- This is the fixed half of a folding joint in a drone's arm.
- Datum: the plane where the halves meet, on the arm's axis; minus is toward the aircraft.
- Inner arm tube: 50 x 1.5 mm aluminium, ending at -32 mm.
- Moving half: a 48 mm round face with a lug 12 mm wide and 6.5 mm long, rounded by 6.4 mm toward the rim, and a recess 7 mm deep on each side of the lug, from 5 mm beyond the axis to the rim on the pin's side. It turns 90° on a 6 x 26 mm spring pin that crosses the arm in the meeting plane, 17 mm to one side, and must stop there.
- Locking nut: M52 x 2, its thread at -25 to -15 mm when shut. Outward of -11 mm its bore is 48.1 mm.
- Two 4.8 mm leads and one of 3 mm pass through and bend with the fold.
- Load: 200 N upward, 393 mm outward of the datum.
- Wet, dusty, vibrating. 400 needed yearly.

The joint carries 200 N x 393 mm = 79 N m, so I want broad faces in contact and a stiff root in the tube. The faces meet over about 60% of their ring: the slot and the other half's recesses leave no contact beyond 5 mm from the axis on the pin's side. Top and bottom still touch out to the rim, where the upward load bears. The piece is turned from 6061-T6 at both ends, then milled at the knuckle.

A 46.7 mm spigot, 52 mm long, is bonded into the tube and crossed by an M5 bolt. At its shoulder the stress is 85 N m / 4,060 mm³ = 21 MPa. The M52 x 2 thread runs from -13 to -28 mm, so all of the nut's thread engages.

Two lugs stand 6.5 mm beyond the face, with a 12.2 mm slot between them for the other half's lug. The slot is 7 mm deep. That is also the distance from pin to rim, so its floor stops the fold at 90°. The pin's hole runs through both lugs in line, from a small spot face. It is 6 H12, 6.00 to 6.12 mm, as a spring pin wants; a dowel's 5.98 mm would be 0.02 mm under the lower limit. I ask the other half's designer for 6 H12 in its lug too, since one pin goes through both.

The leads pass a 20 mm bore in a 10 mm web. With only a 4 mm deep chamfer at its mouth, the slot would cut this away on the pin's side, where the leads bend, and leave a square edge at -7 mm that can chafe them. So the mouth is 23.4 mm wide right down to the slot's floor, and its edge to the bore is rounded to 1.5 mm all round, which can be turned. The corners between mouth and slot are milled to 1.5 mm too, and end 0.2 mm short of the lugs. At the datum a small chamfer opens the mouth to 24 mm.

The part in build123d (millimetres):

```python
"""Fold root."""

from build123d import *

UP = (Align.CENTER, Align.CENTER, Align.MIN)
CUT = Mode.SUBTRACT
CLEAR = {3: 3.4, 4: 4.5, 5: 5.5, 6: 6.6}  # ISO 273 clearance holes
EDGE = 0.5  # lead-in chamfer
BORE_SLIP = 0.3
STUB_D = 50
TUBE_WALL = 1.5
NOSE_D, FOLD_BORE, FOLD_WEB, FOLD_MOUTH = 48, 20, 10, 2  # of the mouth's chamfer only the lip is left above MOUTH_D
MOUTH_D, LEAD_R = 23.4, 1.5  # the leads' mouth, as deep as the slot, and the rounding of the edges where they bend
ROOT_L, ROOT_BORE, ROOT_SHOULDER, ROOT_BOLT = 84, 41, 32, 74
THREAD_D = 52
THREAD_FROM = 13
THREAD_EDGE = 1.4
KNUCKLE_V, KNUCKLE_L, KNUCKLE_W, KNUCKLE_PLAY = 17, 6.5, 12, 0.1
KNUCKLE_R = KNUCKLE_L - 0.1
KNUCKLE_DEPTH = NOSE_D / 2 - KNUCKLE_V  # the slot's floor stops the fold
LUG_V = 11
HINGE_D = 6  # the spring pin's hole is 6 H12: 6.00 to 6.12
HINGE_L = 26
HINGE_SPOT = 7


def half_section(points):
    """The outline of a turned shape, from (radius, z) points."""
    with BuildSketch(Plane.XZ) as outline:
        Polygon(*points, align=None)
    return outline.sketch


def cross_hole(d, z, axis="Y", length=200):
    with Locations((0, 0, z)):
        Cylinder(d / 2, length, rotation=(90, 0, 0) if axis == "Y" else (0, 90, 0), mode=CUT)


def turned(outside, inside):
    revolve(half_section([*outside, *inside[::-1]]), Axis.Z)


def root_profile():
    spigot, nose, crest, bore = (STUB_D - 2 * TUBE_WALL - BORE_SLIP) / 2, NOSE_D / 2, THREAD_D / 2, FOLD_BORE / 2
    outside = [(nose, KNUCKLE_L), (nose, -THREAD_FROM), (crest - THREAD_EDGE, -THREAD_FROM), (crest, -THREAD_FROM - THREAD_EDGE),
               (crest, -ROOT_SHOULDER), (spigot, -ROOT_SHOULDER), (spigot, EDGE - ROOT_L), (spigot - EDGE, -ROOT_L)]
    inside = [(bore + FOLD_MOUTH, KNUCKLE_L), (bore + FOLD_MOUTH, 0), (bore, -2 * FOLD_MOUTH), (bore, -FOLD_WEB),
              (ROOT_BORE / 2, -FOLD_WEB), (ROOT_BORE / 2, EDGE - ROOT_L), (ROOT_BORE / 2 + EDGE, -ROOT_L)]
    return outside, inside


def lug_outline(way):
    """A lug as seen along the pin: square toward the arm's middle, round toward its side."""
    with BuildSketch(Plane.YZ) as lug:
        with Locations((NOSE_D / 2, 0)):
            Rectangle(NOSE_D / 2, KNUCKLE_L, align=(Align.MAX, Align.MIN if way > 0 else Align.MAX))
        fillet(lug.vertices().sort_by_distance((NOSE_D, way * NOSE_D, 0))[0], KNUCKLE_R)
    return lug.sketch


slot = KNUCKLE_W + 2 * KNUCKLE_PLAY
with BuildPart() as root:
    turned(*root_profile())
    with BuildPart(mode=CUT):  # all that stands beyond the plane, but the lugs
        Cylinder(NOSE_D, KNUCKLE_L, align=UP)
        extrude(lug_outline(1), amount=NOSE_D, both=True, mode=CUT)
        with Locations((0, LUG_V, 0)):
            Box(NOSE_D, NOSE_D, KNUCKLE_L, align=(Align.CENTER, Align.MAX, Align.MIN))
    with BuildSketch(Plane.XY.offset(-KNUCKLE_DEPTH)) as opening:  # the slot and the leads' mouth, on one floor
        Circle(MOUTH_D / 2)
        Rectangle(slot, NOSE_D, align=(Align.CENTER, Align.MIN))
        fillet(opening.vertices().filter_by(lambda v: 1 < v.Y < NOSE_D / 2), LEAD_R)
    extrude(amount=NOSE_D, dir=(0, 0, 1), mode=CUT)
    floor = root.faces().filter_by(Plane.XY).sort_by_distance((0, KNUCKLE_V, -KNUCKLE_DEPTH))[0]
    fillet(floor.inner_wires()[0].edges(), LEAD_R)  # the edge that the leads bend over
    with Locations((0, KNUCKLE_V, 0)):
        cross_hole(HINGE_D, 0, "X")
    with Locations(Pos(-HINGE_L / 2, KNUCKLE_V, 0) * Rot(0, -90, 0)):
        Cylinder(HINGE_SPOT / 2, NOSE_D, align=UP, mode=CUT)  # spot face for the drill
    cross_hole(CLEAR[5], -ROOT_BOLT, "X")

result = root.part
```
